- Bottom member of a glazed fume cabinet sash, which hangs by it from two cables.
- Datum: x from the middle, y back from the sash's mid-plane, z from its lower edge.
- Its ends run in track grooves 22 mm wide, whose bottoms are at x ±526.
- The pane is 1,012 mm wide and 5 mm thick, centred at y -4. Its lower edge is at z 42. Polypropylene stiles stand at z 50, from x ±500 outward.
- Cables end in M4 studs at x ±518, long enough to pass through and take a nut below.
- Two rubber buffers with M4 studs 10 mm long are at x ±507, underneath.
- A 6 x 3 mm switch magnet under a 2 mm plug goes into the back at x 519, z 25.
- Stop screws at x ±519 and a lock bolt at x 520 bear on the top at z 50, over the rear 5 mm.
- The sash weighs 9.4 kg: 92 N, or 46 N for each cable. A hand may pull with 100 N against the bolt.
- Solvent vapour. 30 a year.

The rail carries the whole sash between its cables, so it is a solid polypropylene bar, 1,050 x 20 x 50 mm, on edge. With 92 N spread over 1,036 mm, the bending moment is 11.9 N m. At the section weakened by the glazing groove that gives 11,900 / 7,130 = 1.7 MPa, low enough for a plastic under constant load.

PP also lets the stiles be welded on. A thickness of 20 mm leaves 1 mm of play on each side in the tracks, and the length leaves 1 mm at each end.

The pane stands in a groove 6 mm wide and 8 mm deep. The groove stops at x ±510, so it stays clear of the last 15 mm at each end, where the stop screws and the lock's bolt bear.

The cable studs pass right through 4.5 mm holes. Their nuts press on the underside, so the sash doesn't hang on threads in plastic. The buffers' holes are 13 mm deep, 3 mm more than their studs.

The bar is routed from plate; the buffer and magnet holes are drilled in a jig.

CAD program (CadQuery, mm):

```python
"""Sash rail."""

import cadquery as cq

CLEAR = {3: 3.4, 4: 4.5, 5: 5.5, 6: 6.6, 12: 13, 3.5: 4, 4.2: 4.6, 4.8: 5.5}  # clearance holes by screw size
SOCKET_PLAY = 0.2  # of the magnet and its plug in their hole
BAR = 20
DECK_Z = 910
OPEN_X = 500
MAGNET_D = 6
MAGNET_T = 3
MAGNET_PLUG_L = 2
MAGNET_HOLE = (MAGNET_D + SOCKET_PLAY, MAGNET_T + MAGNET_PLUG_L)
SASH_T = BAR
RAIL_H = 50
RAIL_X = 525
GLAZING_W = 6
GLAZING_DEEP = 8
PANE_OFF = -4
BUFFER_HOLE_L = 13
BUFFER_X, BUFFER_H = 507, 20  # the shut sash leaves an air gap over the deck
SASH_SWITCH = (519, DECK_Z + BUFFER_H + RAIL_H / 2)
CABLE_X = 518

result = (
    cq.Workplane("XY")
    .box(2 * RAIL_X, SASH_T, RAIL_H, centered=(True, True, False))
    .faces(">Z")
    .workplane(origin=(0, PANE_OFF, RAIL_H))
    .slot2D(2 * (OPEN_X + GLAZING_DEEP + 2), GLAZING_W)
    .cutBlind(-GLAZING_DEEP)
    .faces(">Z")
    .workplane(origin=(0, 0, RAIL_H))
    .pushPoints([(-CABLE_X, 0), (CABLE_X, 0)])
    .hole(CLEAR[4])
    .faces("<Z")
    .workplane(origin=(0, 0, 0))
    .pushPoints([(-BUFFER_X, 0), (BUFFER_X, 0)])
    .hole(4, BUFFER_HOLE_L)  # M4
    .faces(">Y")
    .workplane(origin=(SASH_SWITCH[0], SASH_T / 2, RAIL_H / 2))
    .hole(*MAGNET_HOLE)  # the interlock's magnet
)
```
